Stiffen the corner between an upright clamp plate and the horizontal arm welded to it. Both are steel. The corner is the datum: heights go up the plate, distances out along the arm.

A load of 1.7 kN can press down on the arm 150 mm out, which tries to open the corner. The arm itself is 19 mm deep.

Two things limit the room. A rubber liner covers the plate from 57 mm upward. A second clamp plate slides toward the corner along the arm, and its near face has to come within 30 mm of the upright; its bottom edge curves away with a 23 mm radius. The corner already has a weld along it. The clamp is used outdoors, and 1,000 a year are needed.

A triangular plate on the centreline puts metal where the corner is pulled open. It is laser-cut from 8 mm S355, welded along both legs and plated with the rest.

It goes 54 mm up the plate, 3 mm below the liner. Along the arm it reaches 35 mm. That is more than the 30 mm limit, but the toe is only 2 mm high and slips under the sliding plate's curved edge, which can then close to about 26 mm. The contact also serves as that plate's end stop.

The inner corner is cut off by 5 mm, so the gusset passes over the weld already there. The load makes 1,715 × 0.15 = 257 N m. Taken over a lever of about 27 mm, from the arm's underside square to the middle of the metal between the gusset's cut-off corner and its sloping edge, that pulls the gusset with 9.5 kN. Its narrowest section, 27 × 8 mm, sees 44 MPa, so the welds govern and not the plate.

CAD program (CadQuery, mm):

```python
"""Gusset."""

import cadquery as cq

JAW_T = 8
GUSSET_L, GUSSET_H = 35, 54

gusset = (
    cq.Workplane("XY")
    .polyline([(5, 0), (GUSSET_L, 0), (GUSSET_L, 2), (2, GUSSET_H), (0, GUSSET_H), (0, 5)])
    .close()
    .extrude(JAW_T)
)

result = gusset
```
